- Outer layer of a puppet's toy pistol, one on each side of a 6 mm middle layer; 400 a year.
- Datum: X rearward from the muzzle, Y up from the middle of the boom that carries the pistol.
- The middle layer leaves a bore open to the sides from Y 9 to Y 15, running from X 0 to X 77. On the right face only, a rebate 2.75 mm deep for the pusher's fin opens it further, up to Y 20, from X 26 to X 58. A 5 mm dart, a pusher and a 10 N spring work in it and must not escape sideways.
- Below the bore the middle layer is the boom; above it is a separate strip that this part has to hold in line.
- Wooden 3 mm pins cross the layers at (86, 1.5), (5.5, 5.5), (83, 19) and (62.5, 19).
- The puppet's left hand is tied on by a 2 mm cord through the grip at (92, −18).
- It hangs far out from the player's hand, so weight counts.
- Room: 110 mm long, Y −30 to Y 30.

This plate closes the bore and ties the strip above it to the boom below. I rout it from 6 mm plywood. Along the barrel it spans Y 4 to Y 22.5, which gives 5 mm of glue width under the bore and up to 7.5 mm over it, or 2.5 mm above the fin's rebate on the right. Going no lower there saves weight at the end of a long lever.

Near the muzzle a small lug drops to Y 1.5. Without it the pin hole at Y 5.5 would break through the lower edge; with it, 2.4 mm of wood remains. The grip reaches down to Y −26.5, so the hand's cord has wood all round its 3 mm hole. Sights rise to about Y 24.5 in front and at the rear.

Every hole goes through and the edges stay square, so the same piece serves on either side. The pin holes are 3.1 mm, to leave room for glue.

The model, in CadQuery:

```python
"""Pistol side. X runs forward here, with the muzzle at 444, so the brief's X is 444 less this one; Y is the same."""

import cadquery as cq

PLY = 6
INSIDE_R = 1.6  # inside corners, for a 3 mm router bit
DOWEL_PLAY = 0.1  # stock dowels go into holes one drill size up, with room for glue
PIN_D = 3
PIN_HOLE = PIN_D + DOWEL_PLAY
CORD_HOLE = 3
MUZZLE, PISTOL_TOP, BARREL_BOTTOM = 444, 22.5, 4
SIGHTS = [(MUZZLE, 25, 1.2), (438, PISTOL_TOP, 4), (364, PISTOL_TOP, 3), (360.5, 24.5, 1.5), (358, 24.5, 1), (357.5, PISTOL_TOP, INSIDE_R), (354, PISTOL_TOP, 1)]
PISTOL_TAIL, GRIP_WEB = (348.5, 10.5), (353, 4.5)
GRIP_HEEL, GRIP_TOE, GRIP_THROAT = (343.5, -24), (366, -26.5), (372, BARREL_BOTTOM)
MUZZLE_LUG = [(423, BARREL_BOTTOM, INSIDE_R), (426, 1.5, 1), (MUZZLE, 1.5, 1)]
LOWER_PINS, UPPER_PINS = [(358, 1.5), (438.5, 5.5)], [(361, 19), (381.5, 19)]
LEFT_HAND = (352, -18)  # the left arm's cord crosses the grip here


def outline(corners):
    """A sketch from (x, y, radius) corners; a radius of 0 leaves the corner sharp."""
    points = [c[:2] for c in corners]
    face = cq.Sketch().polygon(points + points[:1])
    for x, y, radius in corners:
        if radius:
            face = face.reset().vertices(cq.selectors.NearestToPointSelector((x, y, 0))).fillet(radius)
    return face.reset()


def pistol_side_profile():
    return outline([*SIGHTS, (*PISTOL_TAIL, 1), (*GRIP_WEB, 6), (*GRIP_HEEL, 2), (*GRIP_TOE, 2), (*GRIP_THROAT, 12), *MUZZLE_LUG])


side = (
    cq.Workplane("XY")
    .placeSketch(pistol_side_profile())
    .extrude(PLY)
    .faces(">Z")
    .workplane(origin=(0, 0, PLY))
    .pushPoints(LOWER_PINS + UPPER_PINS)
    .hole(PIN_HOLE)
    .pushPoints([LEFT_HAND])
    .hole(CORD_HOLE)
)

result = side
```
